The last piece of a robot arm: tools bolt to its front, the wrist joint to its back, and a small circuit board lives inside.

Datum: centre of the seat toward the joint; 0° toward the tool socket.

- Joint: Ø90, register Ø85.8 × 4.5 deep. Ten M3 screws, radius 38, ±30° to ±150°, enter 5 mm at 1.3 N·m. 3 mm stop pin at 180°, 5 mm deep; M2.5 radial screw at 0°, 2.2 mm beyond the seat.
- Tool: ISO 9409-1-50-4-M6 face, 26.5 mm from the seat; dowel hole at 0°.
- Board: Ø60.6 × 1.6, top 10.4 mm below the seat, two M3 × 6 screws at ±26 mm, square to 0°. Only its outermost 0.8 mm and a Ø7.5 spot at each screw are free of copper.
- Socket: M8 × 1 panel thread, 6 mm long, at 0°, 9 mm below the seat, with a Ø12 collar.

Load: 10 kg; 72 N·m if the wrist's brake slips. IP54. 3,000 a year.

The standard tool face and the joint's register are both round and must run true to each other. The flange is turned from 6061-T6 bar, then milled on both faces and at the socket, and anodised.

A Ø62 pocket holds the board on a ledge 12 mm down. The ring left round it is 14 mm thick, with the M3 threads in its middle. Ten of them clamp with about 2.17 kN each and hold 10 × 2170 × 0.038 × 0.15 = 124 N·m, against 72.

Copper must not touch the aluminium. The ledge is therefore milled 0.8 mm lower out to Ø59.6, except for a Ø5 land at each screw. The board rests only on the outermost 0.5 mm of its bare edge and on those lands; its copper stays 0.3 mm clear of the rim and 1.25 mm clear of the lands. Lands as large as the bare Ø7.5 spots would meet a Ø59 rim, and a corner radius of 4.5 mm would leave four corners of the ledge standing between them, up to 9.4 mm to either side of each screw, with copper lying on them. Round each Ø5 land the lowered area therefore reaches out to Ø9, so that a 2 mm cutter passes all round and leaves no corner. The middle is 15 mm deep.

The tool's M6 holes come from the other side. They are 11 mm deep, and their tips stop 1.2 mm under the lowered ledge, so the pocket stays sealed.

A flat, 13 mm high and 2.5 mm deep, seats the socket's collar.

CAD program (build123d, mm):

```python
"""Tool flange."""

from dataclasses import dataclass
from math import cos, radians, sin
from build123d import *

TOOL_OFFSET = 92.2  # J5 to the tool face
PITCH = {2: 0.4, 2.5: 0.45, 3: 0.5, 4: 0.7, 5: 0.8, 6: 1, 8: 1.25}
CLEARANCE = {2: 2.4, 2.5: 2.7, 3: 3.4, 4: 4.5, 5: 5.5, 6: 6.6, 8: 8.5}
COUPLING_ANGLES = [side * a for side in (1, -1) for a in range(30, 151, 30)]
PILOT = 4.5  # depth of a port's recess
LIP = 2  # wall round that recess
KEY_PLATE = 6.5
STOP_PIN = (3, 8, 5, 2.98)  # diameter, length, depth in its hole, reamer
ALIGN_SCREW, ALIGN_AT = 2.5, 2.2
WALL = 3
DECK = 5  # wall behind the motor
BOARD = 1.6
BEARING_SPRING = 0.8  # fitted height of the spring behind the front bearing
WIRE = 2
BUSH_WALL = 1.5


@dataclass(frozen=True)
class Spindle:
    """Diameters of what turns with a motor; base, shoulder and elbow share one set"""

    name: str
    bearing: str
    journal: float
    bearing_outside: float
    bearing_width: float
    inner_ring: float
    cam_seat: float
    rotor_seat: float
    hub_seat: float
    bore: float
    axle: float
    axle_bore: float
    star_bore: float
    clip_groove: tuple  # for the clutch's lugless circlip: diameter, ring thickness
    star: float
    disc: float
    magnet: float
    lining: float
    lead_hole: float
    plug_row: float  # from the axis to the four plugs of the harness
    port_wire: float
    shaft_seal: tuple  # on the journal: outside, width
    axle_seal: tuple  # between shaft and axle: outside, width
    shaft_ring: tuple  # lugless retaining ring: groove diameter, thickness, breadth
    bore_ring: tuple  # likewise

    pin_radius = property(lambda s: s.star / 2 + 2.5)
    axle_foot = property(lambda s: s.axle + 0.5)
    axle_end = property(lambda s: s.axle - 1)
    hub_r = property(lambda s: s.star_bore / 2 - 0.1)
    eye = property(lambda s: s.axle_end / 2 + BUSH_WALL)  # radius of the hole in the guide plate


LIGHT = Spindle(
    "Small", "6803", 17, 26, 5, 19.9, cam_seat=19, rotor_seat=16, hub_seat=15, bore=12, axle=10, axle_bore=7, star_bore=20, clip_groove=(19, 1.2), star=38, disc=32, magnet=24,
    lining=27, lead_hole=8, plug_row=19, port_wire=WIRE, shaft_seal=(23, 3), axle_seal=(14, 3), shaft_ring=(16.4, 1.2, 1.75), bore_ring=(26.8, 1.2, 1.75),
)


@dataclass(frozen=True)
class Module:
    """One size of joint. Its origin is where the port's axis crosses the joint's, with z toward the lid and x out of the port."""

    name: str
    spindle: Spindle
    r: float  # barrel and port
    out: float  # to the face of the output flange
    port: float  # to the seat in the port
    top: float  # to the top of the lid
    rim: float  # to the middle of the slanted rim
    slant: float
    seam: float  # from the flange face to the barrel
    deck: float
    bolt: tuple  # coupling: thread, length, radius
    lid_angles: tuple
    lid_radius: float
    gear_size: int
    gear_r: float
    spline_r: float
    cup_r: float
    stack: tuple  # from the flange face: circular spline, outer ring, end plate, shoulder
    teeth_width: float
    gear_screw: tuple  # thread, length, radius
    flange_screw: tuple  # thread, length, radius
    motor: tuple  # stator, rotor, stack length, end turns
    grams: tuple  # flexspline, circular spline, wave generator, stator, rotor
    rating: tuple  # the gear's greatest mean N m, the joint's peak N m, degrees a second, A rms at that peak, the motor's N m per A
    clutch: tuple  # the slip clutch's wave spring: newtons as fitted, free length
    lead: float  # the wires of the motor and those in the axle

    end = property(lambda m: m.seam - m.out)
    shoulder = property(lambda m: m.stack[3] - m.out)
    stator_top = property(lambda m: m.deck - DECK - 1 - m.motor[3])
    flange_floor = property(lambda m: m.stack[0] - m.spindle.bearing_width - BEARING_SPRING)
    plate = property(lambda m: m.stack[3] - m.stack[2])
    rear_bearing = property(lambda m: m.stack[3] - m.spindle.shaft_seal[1] - 2 - m.spindle.bearing_width)  # from the flange face
    sleeve_r = property(lambda m: m.motor[0] / 2 + WALL)
    riser = property(lambda m: (m.sleeve_r + m.r - WALL) / 2)  # where the wires climb from the port
    board_r = property(lambda m: m.lid_radius + 5)
    gear_angles = property(lambda m: [(m.lid_angles[0] + a) % 360 for a in range(0, 360, 30)])


SMALL = Module(
    "Small", LIGHT, r=45, out=65.7, port=50, top=59, rim=35.5, slant=20, seam=11.5, deck=2, bolt=(3, 12, 38), lid_angles=(60, 180, 300), lid_radius=34,
    gear_size=17, gear_r=40, spline_r=30, cup_r=21.5, stack=(11, 15, 33, 37), teeth_width=6.5, gear_screw=(3, 30, 37), flange_screw=(3, 14, 27),
    motor=(60, 33, 13, 5), grams=(310, 240, 60, 240, 70), rating=(39, 56, 180, 6, 0.12), clutch=(75, 4.8), lead=WIRE,
)
TOOL_LENGTH = TOOL_OFFSET - SMALL.out
TOOL_SPIGOT, TOOL_RECESS, TOOL_STEP, TOOL_BOLTS = 63, 31.5, 6.5, 25  # ISO 9409-1-50-4-M6
TOOL_ANGLES = (45, 135, 225, 315)
TOOL_DOWEL = (6, 20, 6)  # diameter, length, depth in the tool flange
TOOL_POCKET, TOOL_LEDGE, TOOL_FLOOR, TOOL_BOARD_SCREWS = 62, 12, 15, 26
TOOL_RELIEF = (59.6, 0.8, 5, 9)  # keeps the board's copper off the ledge: across, deep, the land round each screw, the clearing round that land, which lets a 2 mm cutter pass
SOCKET_AT, SOCKET_FLAT, SOCKET_WIDTH = 9, 42.5, 13


def polar(radius, angle, z=0):
    return Vector(radius * cos(radians(angle)), radius * sin(radians(angle)), z)


def section(*corners, rounded=False):
    """Half section of a round piece. A corner is (radius, z) or (radius, z, its chamfer or radius)."""
    with BuildSketch(Plane.XZ) as half:
        with BuildLine():
            Polyline(*[c[:2] for c in corners], close=True)
        make_face()
        for r, z, size in (c for c in corners if len(c) == 3):
            (fillet if rounded else chamfer)(half.vertices().sort_by_distance((r, z, 0))[0], size)
    return half.sketch


@dataclass(frozen=True)
class Bore:
    """A drilled hole: its mouth, direction, size and full-size depth; tapped to a depth, or reamed."""

    at: Vector
    along: Vector
    d: float
    depth: float
    tapped: float = 0
    reamed: bool = False
    fine: float = 0

    pitch = property(lambda h: h.fine or PITCH[h.d])
    drill = property(lambda h: round(h.d - h.pitch + 0.01, 1) if h.tapped else round(h.d - 0.2 * h.reamed, 1))


def tapped(at, along, d, length, fine=0):
    """A blind thread for a screw that enters by that length."""
    pitch = fine or PITCH[d]
    return Bore(Vector(at), Vector(along), d, length + 3.5 * pitch, tapped=length + 1.75 * pitch, fine=fine)


def drill(holes):
    """Cuts the holes out of the piece being built."""
    tools = []
    for h in holes:
        full = min(h.tapped, h.depth) or h.depth - h.reamed
        steps = [(h.d / 2, full), (h.drill / 2, full), (h.drill / 2, h.depth)] if full < h.depth else [(h.d / 2, full)]
        with BuildPart() as tool:
            revolve(section((0, -0.5), (h.d / 2, -0.5), *steps, (0, h.depth + 0.3 * h.drill)), Axis.Z)
        tools.append(Plane(h.at, z_dir=h.along) * tool.part.solid())
    add(tools, mode=Mode.SUBTRACT)


def seat_holes(m, seat=Plane.XY, aligned=True):
    """The receiving half of a coupling: ten threads, the stop pin's hole and the alignment screw's."""
    d, length, radius = m.bolt
    place = seat.from_local_coords
    holes = [tapped(place(polar(radius, a)), -seat.z_dir, d, length - KEY_PLATE) for a in COUPLING_ANGLES]
    holes.append(Bore(place(polar(radius, 180)), -seat.z_dir, STOP_PIN[3], STOP_PIN[2] + 1, reamed=True))
    return holes + [Bore(place((m.r, 0, ALIGN_AT)), -seat.x_dir, CLEARANCE[ALIGN_SCREW], LIP + 0.5)] * aligned


def seat_lip(m):
    """Corners of the lip that pilots a flange, from the outside in."""
    return [(m.r, PILOT - 0.1), (m.r - LIP, PILOT - 0.1, 0.4), (m.r - LIP, 0)]


TOOL_FACE_HOLES = [*(tapped(polar(TOOL_BOLTS, a, -TOOL_LENGTH), (0, 0, 1), 6, 7.5) for a in TOOL_ANGLES), Bore(polar(TOOL_BOLTS, 0, -TOOL_LENGTH), Vector(0, 0, 1), TOOL_DOWEL[0], TOOL_DOWEL[2] + 1.2, reamed=True)]
TOOL_BOARD_HOLES = [tapped((0, side * TOOL_BOARD_SCREWS, -TOOL_LEDGE), (0, 0, -1), 3, 6 - BOARD) for side in (1, -1)]
SOCKET_HOLE = Bore(Vector(SOCKET_FLAT, 0, -SOCKET_AT), Vector(-1, 0, 0), 8, SOCKET_FLAT - TOOL_POCKET / 2 + 0.5, tapped=8, fine=1)


def tool_flange_section():
    step, relief = TOOL_STEP - TOOL_LENGTH, TOOL_BOARD_SCREWS - 7
    face = [(0, step), (TOOL_RECESS / 2, step), (TOOL_RECESS / 2, -TOOL_LENGTH, 0.5), (TOOL_SPIGOT / 2, -TOOL_LENGTH, 0.5), (TOOL_SPIGOT / 2, step), (SMALL.r, step, 2)]
    pocket = [(TOOL_POCKET / 2, 0, 0.5), (TOOL_POCKET / 2, -TOOL_LEDGE), (relief, -TOOL_LEDGE), (relief, -TOOL_FLOOR), (0, -TOOL_FLOOR)]
    return section(*face, *seat_lip(SMALL), *pocket)


across, deep, land, clearing = TOOL_RELIEF
with BuildPart() as flange:
    revolve(tool_flange_section(), Axis.Z)
    with BuildSketch(Plane.XY.offset(-TOOL_LEDGE)):
        Circle(across / 2)
        with Locations([(h.at.X, h.at.Y) for h in TOOL_BOARD_HOLES]):
            Circle(clearing / 2)
            Circle(land / 2, mode=Mode.SUBTRACT)
    extrude(amount=-deep, mode=Mode.SUBTRACT)
    with BuildSketch(Plane(SOCKET_HOLE.at, x_dir=(0, 1, 0), z_dir=(1, 0, 0))):
        Rectangle(SMALL.r, SOCKET_WIDTH)
    extrude(amount=5, mode=Mode.SUBTRACT)
    drill(seat_holes(SMALL) + TOOL_FACE_HOLES + TOOL_BOARD_HOLES + [SOCKET_HOLE])

result = flange.part
```
